- Joins a robot arm's first joint, which turns it, to the second, whose drive it holds.
- Datum: the second joint's axis, and the front face from which its output stands out.
- Drive: slides in from behind; 135 mm across at its widest, reaching 181 mm behind the front face. Its nose is 104.9 mm across, with twelve M4 threads and three 4 mm dowels on a 97.5 mm circle. A shaft seal of 82 mm outside, 5 wide, sits in front.
- Second joint's link: turns 3 mm off the front face over the nose's screws, and 0.5 mm off it outside them.
- First joint's hub: its axis crosses at a right angle 123 mm behind the front face, and its end lies 111 mm from the datum axis. It is 72 mm across, with eight M6 threads on a 50 mm circle and three 6 mm dowels at 30.5 mm radius. The arm's 6 mm harness comes through it, and is held in a rubber bush for a 22 mm hole.
- Seam ring: bonded on round that hub's end; 134 mm across, with a 90 mm bore that reaches from 110 to 115 mm from the datum axis.
- A separate cover closes whatever opening is left.
- Peak torque 647 N m at either joint; coolant mist; 120 a year.

A hollow body with two flanges at right angles suits a cored sand casting in A356, milled only at its seats. The cast walls are 3.6 mm or more, measured square to the drive's axis; where the body widens behind the front wall, that leaves about 3.3 mm through the metal. The body is 150 mm wide, so the core leaves at least 2 mm beside the 135 mm drive.

The front wall is 8 mm thick. It holds the seal and, behind it, a 105 mm pilot for the nose. Screw heads are sunk 2 mm into it to stay clear of the turning link. Twelve M4 screws of class 12.9 grip with about 12 x 6.8 x 48.75 x 0.15 = 600 N m; the three dowels carry the rest of the peak.

The neck's floor is 12 mm thick, spot-faced to 10 mm under the screws, with a 22 mm hole for the harness. The opening takes in the back and the side opposite the neck, so a key reaches the neck's eight screws in a straight line while the housing is empty. Four small seats in the rim take the cover's pins.

CAD program (FreeCAD, mm):

```python
"""Shoulder housing."""

import math
import FreeCAD as App
import Part
from FreeCAD import Vector

UP = Vector(0, 0, 1)
DOWN = Vector(0, 0, -1)
CLEAR = {4: 4.5, 6: 6.6}
HEAD = {4: (7, 3)}  # ISO 4762: head, key
LEAD = 0.4  # lead-in chamfer
SLIP = 0.04  # play of a pilot
BOND = 0.06  # play of a bonded seat
PINNED = 0.02  # a dowel's play
DOWEL_PROUD = 3  # less than a joint's pilot is deep, so the pilot centres the pieces before the dowels meet their holes


class LARGE:
    wall = 8
    nose, nose_pcd, nose_m, nose_n, nose_pin = 105, 97.5, 4, 12, 4
    hub, hub_out = 72, 7
    seal = (82, 5)
    link_pcd, link_m, link_floor = 50, 6, 10
    spot, dowel, dowel_r = 16, 6, 30.5
    pins = (0, 90, 180)


SHELL = 3.6


class SHOULDER:
    drive, on = LARGE, LARGE
    neck_z, neck_d, reach, neck_x = 123, 134, 118, 110
    spigot, full, dome, lid, blend = 90, 2.8, 31, (84, 22), 14
    rows = [(0, 54, 54, 54, 0), (8, 57, 58, 57, 0), (32, 65, 74, 65.5, 0), (60, 75, 93, 74.8, 0), (105, 74.4, 100, 74.6, 0.16), (148, 73.7, 102, 74.2, 0.38), (176, 73.1, 102, 73.8, 0.5)]


NOSE_POCKET, NECK_STEP = 4, 4  # depth of the cartridge's and of the hub's pilot
NOSE_SUNK = 2  # the cartridge's screws lie this deep in the front face, which keeps their heads 1 off the turning link
NECK_BORE = 22
COVER_SEAT = (6, 4)
COVER_PINS_AT = (40, 110, -110, -40)


def polar(r, angle, z=0):
    return Vector(r * math.cos(math.radians(angle)), r * math.sin(math.radians(angle)), z)


def ring_of(pcd, count, z, start=0):
    return [polar(pcd / 2, start + k * 360 / count, z) for k in range(count)]


def spun(outline):
    """An outline (r, z) revolved about z."""
    points = [Vector(r, 0, z) for r, z in outline]
    face = Part.Face(Part.makePolygon(points + points[:1]))
    return face.revolve(Vector(0, 0, 0), UP, 360)


def bores(at, along, d, depth, lead=0):
    """The room that a group of holes takes. lead: a chamfer at the mouth."""
    rooms = [Part.makeCylinder(d / 2, depth, p, along) for p in at]
    if lead:
        rooms += [Part.makeCone(d / 2 + lead, d / 2, lead, p, along) for p in at]
    return rooms


def even(rows, count):
    """Rows at even steps, on curves that pass through the given ones and never overshoot them."""
    steps = [math.hypot(b[0] - a[0], max(abs(v - u) for u, v in zip(a[1:4], b[1:4]))) ** 0.7 for a, b in zip(rows, rows[1:])]
    rates = [[(v - u) / h for u, v in zip(a, b)] for a, b, h in zip(rows, rows[1:], steps)]
    slopes = [rates[0], *([2 * p * q / (p + q) if p * q > 0 else 0 for p, q in zip(a, b)] for a, b in zip(rates, rates[1:])), rates[-1]]
    out = []
    for i in range(count):
        s, k = i * sum(steps) / (count - 1), 0
        while k < len(steps) - 1 and s > steps[k]:
            s, k = s - steps[k], k + 1
        t, h = s / steps[k], steps[k]
        out.append([(1 + 2 * t) * (1 - t) ** 2 * a + t * (1 - t) ** 2 * h * p + t * t * (3 - 2 * t) * b + t * t * (t - 1) * h * q for a, b, p, q in zip(rows[k], rows[k + 1], slopes[k], slopes[k + 1])])
    return out


def on_egg(angle, z, crown, belly, half, lean, power):
    """A point of a section, at an angle from the neck."""
    c, s, _ = polar(1, angle)
    grow = (abs(c) ** power + abs(s) ** power) ** (-1 / power) if c > 0 else 1
    x = c * grow * (belly if c > 0 else crown)
    return x, s * grow * half, z + lean * x


def egg(*row):
    """A section: round over the crown, fuller under the belly, on a plane that leans back toward the neck."""
    curve = Part.BSplineCurve()
    curve.interpolate(Points=[Vector(*on_egg(180 - 18 * k, *row)) for k in range(20)], PeriodicFlag=True, Parameters=[float(k) for k in range(21)])
    return Part.Wire([curve.toShape()])


def barrel(h, wall=0.0):
    """The housing's body without its neck, or the room inside it."""
    rows = [(z, crown - wall, belly - wall * (1.25 if 0 < k < 4 else 1), half - wall, lean, 2 + (h.full - 2) * min(z / h.neck_z, 1)) for k, (z, crown, belly, half, lean) in enumerate(h.rows)]
    z, crown, belly, half, lean, power = rows[-1]
    depth = h.dome - wall * math.hypot(1, lean)
    rows += [(z + depth * (1 - f**4.2) ** (1 / 2.2), crown * f, belly * f, half * f, lean, power) for f in (0.98, 0.925, 0.82, 0.64, 0.4, 0.15)]
    return Part.makeLoft([egg(*row) for row in even(rows, 24)], True, False, False, 8)


def on_neck(h, shape, turn=0):
    """Places a shape in the neck's frame: z runs toward the joint before, from this housing's axis."""
    frame = App.Placement(Vector(0, 0, h.neck_z), App.Rotation(Vector(0, 1, 0), 90))
    spin = App.Placement(Vector(0, 0, 0), App.Rotation(UP, turn))
    return shape.transformed((frame * spin).toMatrix())


def neck_stations(h):
    """Along the neck: the face that is bolted down, the screws' seat, and the end of the spigot."""
    return h.reach - h.on.hub_out, h.reach - h.on.hub_out - h.on.link_floor, h.reach - h.on.hub_out + NECK_STEP


def skin(h):
    neck = Part.makeCylinder(h.neck_d / 2, h.neck_x - 8, Vector(0, 0, 8))
    outside = barrel(h).fuse(on_neck(h, neck, 180))
    # the seam between the barrel and the neck
    seam = [e for e in outside.Edges if e.BoundBox.XMin > 20 and e.BoundBox.XMax < h.neck_x - 1]
    return outside.makeFillet(h.blend, seam)


def nose_funnel(s):
    """All that lies behind the front wall, where a cast cone leads the cartridge into its pilot."""
    r, z = s.nose / 2, s.wall + NOSE_POCKET
    return spun([(0, z - 1), (r - 1, z - 1), (r + 1, z + 1), (150, z + 1), (150, 300), (0, 300)])


def room(h):
    """Its neck ends flat, 2 short of the screws' seat, so that every spot face cleans up."""
    floor = neck_stations(h)[1] - 2
    neck = Part.makeCylinder((h.neck_d - 2 * SHELL - 2) / 2, floor - 10, Vector(0, 0, 10))
    neck = neck.makeFillet(2.5, [e for e in neck.Edges if e.CenterOfMass.z > floor - 1])
    return barrel(h, SHELL).common(nose_funnel(h.drive)).fuse(on_neck(h, neck, 180))


def lid_room(h):
    """All that lies on the cover's side of the seam, which runs along the crown and down behind the neck."""
    z, _, belly, _, lean = h.rows[-1]
    start, edge, behind = h.lid[0], h.lid[1] - max(row[1] for row in h.rows), z - 1
    side = [(edge - 40, start - 6), (edge, start), (edge + 4, behind + lean * (edge + 4)), (belly + 40, behind + lean * (belly + 40)), (belly + 40, 2 * z), (edge - 40, 2 * z)]
    points = [Vector(x, -100, y) for x, y in side]
    cut = Part.Face(Part.makePolygon(points + points[:1])).extrude(Vector(0, 200, 0))
    for (x, y), radius in ((side[1], 8), (side[2], 0.4 * -edge)):
        corner = [e for e in cut.Edges if (e.CenterOfMass - Vector(x, 0, y)).Length < 0.01]
        cut = cut.makeFillet(radius, corner)
    return cut


def front_outline(s):
    """The front wall's bores: the seal's seat, and the pilot for the cartridge behind it."""
    seal, nose = s.seal[0] / 2, s.nose / 2
    return [(0, 0), (seal + LEAD, 0), (seal, LEAD), (seal, s.wall), (nose, s.wall), (nose, s.wall + NOSE_POCKET + 1), (0, s.wall + NOSE_POCKET + 1)]


def front_holes(s):
    """For the cartridge's screws, for the dowels that clock it and share its torque, and for the screws' heads."""
    screws = ring_of(s.nose_pcd, s.nose_n, 0, 180 / s.nose_n)
    pins = [polar(s.nose_pcd / 2, angle) for angle in s.pins]
    return [*bores(screws, UP, CLEAR[s.nose_m], s.wall),
            *bores(pins, UP, s.nose_pin + PINNED, s.wall + 0.5),
            *bores(screws, UP, HEAD[s.nose_m][0] + 0.5, NOSE_SUNK)]


def hub_pins(s, z):
    """Their pattern is the same from either side of the face."""
    return [polar(s.dowel_r, angle - s.pins[-1] / 2, z) for angle in s.pins]


def neck_holes(h):
    """In the neck's frame: the holes drilled from outside, and the spot faces inside."""
    face, seat, end = neck_stations(h)
    s = h.on
    outside = [*bores([Vector(0, 0, end)], DOWN, NECK_BORE, end - seat + 3),
               *bores(ring_of(s.link_pcd, 8, face, 22.5), DOWN, CLEAR[s.link_m], face - seat),
               *bores(hub_pins(s, face), DOWN, s.dowel + PINNED, DOWEL_PROUD + 1, LEAD)]
    return outside, bores(ring_of(s.link_pcd, 8, seat - 3, 22.5), UP, s.spot, 3)


def spigot_outline(h):
    face, _, end = neck_stations(h)
    pilot, spigot = (h.on.hub + SLIP) / 2, (h.spigot - BOND) / 2
    return [(0, h.neck_x - 1), (spigot, h.neck_x - 1), (spigot, end - LEAD), (spigot - LEAD, end),
            (pilot + LEAD, end), (pilot, end - LEAD), (pilot, face), (0, face)]


def cover_seats(h):
    """The floors of the seats for a cover's pins, which are milled half into the rim from inside."""
    z, *sizes, lean = h.rows[-1]
    return [Vector(*(round(v, 1) for v in on_egg(angle, z - 1 - COVER_SEAT[1], *(size - SHELL - 1.3 for size in sizes), lean, h.full))) for angle in COVER_PINS_AT]


def cover_seat_rooms(h):
    return bores(cover_seats(h), UP, COVER_SEAT[0], 3 * COVER_SEAT[1])


h = SHOULDER

outside, spots = neck_holes(h)
casting = skin(h).fuse(on_neck(h, spun(spigot_outline(h))))
casting = casting.cut(room(h))
casting = casting.cut(lid_room(h))
casting = casting.cut(spun(front_outline(h.drive)))
casting = casting.cut(front_holes(h.drive))
casting = casting.cut(cover_seat_rooms(h))
casting = casting.cut([on_neck(h, b) for b in outside])
casting = casting.cut([on_neck(h, b) for b in spots])

result = casting.removeSplitter()
Part.show(result)
```
